In a quick-acting switch, a spring must throw the contacts without the hand's help. This piece sits between hand, spring and contacts, free on a 16 mm round neck.

Datum: the neck's axis; angles from the spring's pin, positive in the closing direction, with the switch at OFF.

- The spring pushes with up to 470 N on a pin 48 mm out, a rivet with a 6 mm shank and a 16 mm head. The spring's seat rocks on this piece's end there.
- The hand's driving lug is 18 wide and lies 27 to 30 mm out, at −132 degrees. It travels 58 degrees before it pushes.
- The contacts' lug is 18 wide and lies 26 to 30 mm out, at 118 degrees. This piece turns 54 degrees before it pushes that lug.
- Both lugs are struck or pushed in both directions; the hand can apply 35 N m.
- The rivet grips 3 mm.
- 1,000 a year.

Lost motion in both directions means two openings in one plate, each as long as its lug's free travel plus the lug. They are cut down to 23 mm radius in a disc of 32, so they run out at the rim as notches, and the lugs meet straight faces parallel to their own sides. The contacts' notch has 0.2 mm of play, the driver's 0.6, so that the handle meets its own stops before this lug bears.

The plate is 3 mm S355, laser-cut. At 35 N m the driver's lug presses with 1.2 kN on about 3 x 3 mm, or 136 MPa. That is modest, but the faces are also struck at every operation, so the piece is case-hardened, then zinc plated and baked.

A 16 mm wide ear carries the spring's pin. Its end is a half circle of 8 mm radius, the same as the rivet's head, so the spring's seat rocks on both together. The bore is 16.2 mm and runs free on the neck.

The model, in FreeCAD:

```python
"""Snap disc."""

import math

import FreeCAD as App
import Part
from FreeCAD import Vector

PLATE = 3
PLAY = 0.2
RIVET_HEAD = 16
SHANK_D = 6
SHANK_HOLE = SHANK_D + 0.1
BUSH_NECK = 16
ROTOR_TURN, FREE_RUN, CLOSING_RUN = 38, 20, 34  # opening, the disc runs free past dead centre before it strikes the crank
DRIVER_GAP = FREE_RUN + ROTOR_TURN  # the whole throw is free of the hand
DISC_TURN = DRIVER_GAP + CLOSING_RUN
CRANK_GAP = DISC_TURN - ROTOR_TURN
LUG_R, DOG_W, CRANK_OFF, DRIVER_OFF = 30, 18, 270, 20
DEAD_CENTRE = 210
ROD_R = 48
DISC_OFF = DEAD_CENTRE - FREE_RUN - ROTOR_TURN


def polar(r, angle):
    a = math.radians(angle)
    return Vector(r * math.cos(a), r * math.sin(a), 0)


def window(start, turn, play=PLAY):
    """The room that a driving lug sweeps."""
    first, last = polar(DOG_W / 2 + play, start - 90), polar(DOG_W / 2 + play, start + turn + 90)
    points = [first + polar(10, start), first + polar(60, start), last + polar(60, start + turn), last + polar(10, start + turn)]
    swept = Part.Face(Part.makePolygon(points + points[:1])).extrude(Vector(0, 0, PLATE))
    ring = Part.makeCylinder(LUG_R + 3, PLATE).cut(Part.makeCylinder(LUG_R - 7, PLATE))
    return swept.common(ring)


def arm():
    r = RIVET_HEAD / 2
    sides = Part.makePolygon([Vector(ROD_R, r, 0), Vector(0, r, 0), Vector(0, -r, 0), Vector(ROD_R, -r, 0)])
    end = Part.Arc(Vector(ROD_R, -r, 0), Vector(ROD_R + r, 0, 0), Vector(ROD_R, r, 0)).toShape()
    return Part.Face(Part.Wire(sides.Edges + [end])).extrude(Vector(0, 0, PLATE))


disc = Part.makeCylinder(LUG_R + 2, PLATE).fuse(arm()).removeSplitter()
disc = disc.cut(window(CRANK_OFF - CRANK_GAP - DISC_OFF, CRANK_GAP))
disc = disc.cut(window(DRIVER_OFF - DISC_OFF, DRIVER_GAP, 0.6))  # the handle meets its stops before the lug bears
disc = disc.cut(Part.makeCylinder((BUSH_NECK + PLAY) / 2, PLATE))
disc = disc.cut(Part.makeCylinder(SHANK_HOLE / 2, PLATE, Vector(ROD_R, 0, 0)))

result = disc.removeSplitter()
Part.show(result)
```
